A watertight camera pod tilts on two short shafts; this one is driven. Distances run outward along the tilt axis from the vehicle's mid-plane.

- Pod: flat at 24 in a recess 32 across, bore 12, four M3 on a 22.5 circle.
- Fixed boss from 28, with a seal liner of 12.1 bore to 34.2.
- Ball bearing 12 × 21 × 5 from 34.5.
- Worm wheel, bore 12.02, from 40.6 to 50.6. It drives through a tolerance ring 6 wide in a 10.5 mm shaft groove from 42.6, which slips at 2 N m.
- Sensor magnet, 6 across and 3 long, outer face at 52.8.
- O-rings 9.5 × 1.5; retaining rings for a 12 mm shaft.

Water at 3 bar stands between pod and liner; both ends are dry. Needed: 20 a year.

Everything on this shaft must run true to the pod, so the stub that centres it there, seal grooves, bearing seat, clutch groove and both faces of the flange are turned in one chucking. The material is 6061-T6, hard anodised. The O-rings sit still in its grooves and rub only on the liner.

A 31 mm flange, 3.5 thick, fits the pod's recess and takes four countersunk M3. It ends at 27.5, half a millimetre short of the boss. Behind it a 6 mm stub with its own O-ring centres the shaft in the pod and seals the joint.

Two seal grooves follow, so one O-ring backs up the other. Then come the bearing with its retaining ring, the tolerance ring's groove and the wheel's retaining ring.

A 6.03 bore runs right through, and the magnet is glued into its outer end. The weakest section is a seal groove, 9.5 outside: 2 N m gives about 14 MPa in shear.

The model, in CadQuery:

```python
"""Drive trunnion."""

import cadquery as cq

CLEAR = {2: 2.4, 2.5: 2.9, 3: 3.4, 4: 4.5, 5: 5.5}
POD_FLAT, TRUNNION_FLANGE, TRUNNION_PCD, TRUNNION_D, TILT_BEARING, TRUNNION_SEALS = 24, 3.5, 22.5, 12, 34.5, (28.8, 31.6)
WHEEL_HUB = 50.6
CLUTCH_FROM, CLUTCH_W, CLUTCH_SEAT = 42.6, 6, 10.5  # tolerance ring under the wheel: it slips at 2 N m and spares the teeth a knock


def groove(outside, bottom, start, width):
    return [(outside, start), (bottom, start), (bottom, start + width), (outside, start + width)]


DRIVE_END = WHEEL_HUB + 2.2
BEARING_CLIP = (11.5, TILT_BEARING + 5, 1.1)
end = DRIVE_END
grooves = [BEARING_CLIP, (CLUTCH_SEAT, CLUTCH_FROM - 0.1, CLUTCH_W + 0.2), (11.5, WHEEL_HUB, 1.1)]

d, flange = TRUNNION_D, POD_FLAT + TRUNNION_FLANGE

# half section as (diameter, length) corners
section = [
    (6.03, POD_FLAT - 6),
    (d - 0.04 - 2 * 0.5, POD_FLAT - 6),
    (d - 0.04, POD_FLAT - 6 + 0.5),
    *groove(d - 0.04, 9.5, POD_FLAT - 4.2, 2),
    (d - 0.04, POD_FLAT),
    (31, POD_FLAT),
    (31, flange - 0.3),
    (31 - 2 * 0.3, flange),
    (d, flange),
    *(p for at in TRUNNION_SEALS for p in groove(d, 9.5, at, 2)),
    *(p for sizes in grooves for p in groove(d, *sizes)),
    (d, end - 0.4),
    (d - 2 * 0.4, end),
    (6.03, end),
]

part = (
    cq.Workplane("XZ")
    .polyline([(diameter / 2, z) for diameter, z in section])
    .close()
    .revolve(360, (0, 0, 0), (0, 1, 0))
)

# countersunk screw holes through the flange
part = (
    part.copyWorkplane(cq.Workplane("XY", origin=(0, 0, flange)))
    .polarArray(TRUNNION_PCD / 2, 45, 360, 4)
    .cskHole(CLEAR[3], 6.7, 90, depth=TRUNNION_FLANGE)
)

result = part
```
